Plastic pellets slide from a hopper into the side of an extruder's throat. This part guides them and carries the hopper. Datum: x from the feed screw's upright axis; z = 0 lies 10 mm below the throat's top.

- Throat: flat side at x 30. M4 threads at y ±23, z −34 and 2. A 22 mm port slopes down at 45° from z −9.
- Hopper: its square base, 58 mm wide, is centred at x 70, z 55 and faces down and inward at 45°. M4 threads lie 24 either side of the middle, 20 down the slope and 4 up it. Its outlet is 33 mm.
- Hopper and pellets weigh about 1 kg, 100 mm out from the throat's side.
- Pellets must not bridge or rest inside.
- A 230 °C barrel is close below.
- 3,000 a year.

A tube with two flanges at different angles would be slow to mill, and 3,000 a year pay for a mould. I choose PC because it stays stiff above 100 °C, where ABS goes soft.

The bore runs straight from port to hopper, 77 mm along its axis. It widens from 18 to 32 mm, narrower than the 22 mm port below and close to the 33 mm outlet above, so pellets sliding on its floor meet no step of more than about 1 mm. Its floor falls at more than 50°, steep enough for pellets to slide while the head is upright. The wall is 3 mm and the flanges are about 4 mm thick. The hopper's weight makes about 1 N m, which the screws, 36 mm apart in height, take with under 30 N.

The mould parts along the tube, with a slide from each end for the bore and flange faces, and the flanges thin outward for draft. The eight screw holes point two ways across the pull, so they are drilled in a jig.

CAD program (CadQuery, mm):

```python
"""Chute. Its bore runs up along z from the origin, which lies on the throat's side at the brief's x 30, z -10.5. x here is the brief's y."""

import math
import cadquery as cq

DRAFT, PIN_DRAFT = (math.tan(math.radians(angle)) for angle in (1.2, 0.6))  # walls; core pins and ribs
COVER_WALL = 3
CLEARANCE = {4: 4.5}

THROAT_HALF = 30
FEED_Z = -39
CHUTE_FLANGE, CHUTE_MOUTH = 29, cq.Plane((70, 0, 55), (0, 1, 0), (1, 0, 1))
CHUTE_ENTRY, CHUTE_BORES, CHUTE_FOOT = cq.Vector(THROAT_HALF, 0, FEED_Z + THROAT_HALF - 1.5), (18, 32), (-40, 28)
GATE_FLAT = 1  # comes off the edge of the chute's flange, where its gate is cut
CHUTE_AXIS = CHUTE_MOUTH.origin - CHUTE_ENTRY
CHUTE_WAY = cq.Plane(CHUTE_ENTRY, cq.Vector(0, 1, 0), CHUTE_AXIS).location
SCREW_M, SCREW_GRIP = 4, 4
CHUTE_SCREWS = [(u, v) for u in (-23, 23) for v in (-34, 2)]
HOPPER_SCREWS = [(u, v) for u in (-24, 24) for v in (-20, 4)]


def on_chute(plane):
    """The chute has its bore along z, and its parting on x = 0."""
    return cq.Plane(CHUTE_WAY.inverse * plane.location)


def chute_flange(face, way, screws, low, high):
    """It thins and narrows away from the parting."""
    side, thick = CHUTE_FLANGE, SCREW_GRIP + (screws[-1][0] - SCREW_M) * PIN_DRAFT
    edge = thick - 2 * side * PIN_DRAFT
    profile = (
        cq.Workplane(cq.Plane(face.origin, face.xDir, face.yDir * -1))
        .polyline([(-2 * side, -way), (2 * side, -way), (2 * side, way * edge), (0, way * thick), (-2 * side, way * edge)])
        .close()
        .extrude(50, both=True)
    )
    return (
        cq.Workplane(face)
        .polyline([(4 - side, low + 4.5), (0, low + 4), (side - 4, low + 4.5),
                   (side - 4, high - 4.5), (0, high - 4), (4 - side, high - 4.5)])
        .close()
        .offset2D(4)
        .extrude(way * (thick + 1))
        .intersect(profile)
    )


def chute_bore(wall=0):
    """Runs out past the faces of both flanges."""
    length, (narrow, wide) = CHUTE_AXIS.Length, CHUTE_BORES
    (r1, z1), (r2, z2) = (((narrow + share * (wide - narrow)) / 2 + wall, share * length) for share in (-0.4, 1.2))
    return (
        cq.Workplane("XZ")
        .polyline([(0, z1), (r1, z1), (r2, z2), (0, z2)])
        .close()
        .revolve(360, (0, 0, 0), (0, 1, 0))
    )


foot = on_chute(cq.Plane((THROAT_HALF, 0, 0), (0, 1, 0), (1, 0, 0)))
mouth = on_chute(CHUTE_MOUTH)

# The tube ends at the faces of both flanges
chute = (
    chute_bore(COVER_WALL)
    .cut(cq.Workplane(foot).rect(200, 200).extrude(-100))
    .cut(cq.Workplane(mouth).rect(200, 200).extrude(100))
    .union(chute_flange(foot, 1, CHUTE_SCREWS, *CHUTE_FOOT))
    .union(chute_flange(mouth, -1, HOPPER_SCREWS, -CHUTE_FLANGE, CHUTE_FLANGE))
    .cut(chute_bore())
)

# Gate flat, drafted both ways from the parting
flat = mouth.toWorldCoords((0, -CHUTE_FLANGE, 0)).y + GATE_FLAT
chute = chute.cut(
    cq.Workplane("XY")
    .polyline([(-40, -40), (40, -40), (40, flat + 40 * DRAFT), (0, flat), (-40, flat + 40 * DRAFT)])
    .close()
    .extrude(100)
)

# Screw holes
for face, way, screws in ((foot, 1, CHUTE_SCREWS), (mouth, -1, HOPPER_SCREWS)):
    chute = chute.cut(
        cq.Workplane(face).pushPoints(screws).circle(CLEARANCE[SCREW_M] / 2).extrude(way * (SCREW_GRIP + 1))
    )

result = chute
```
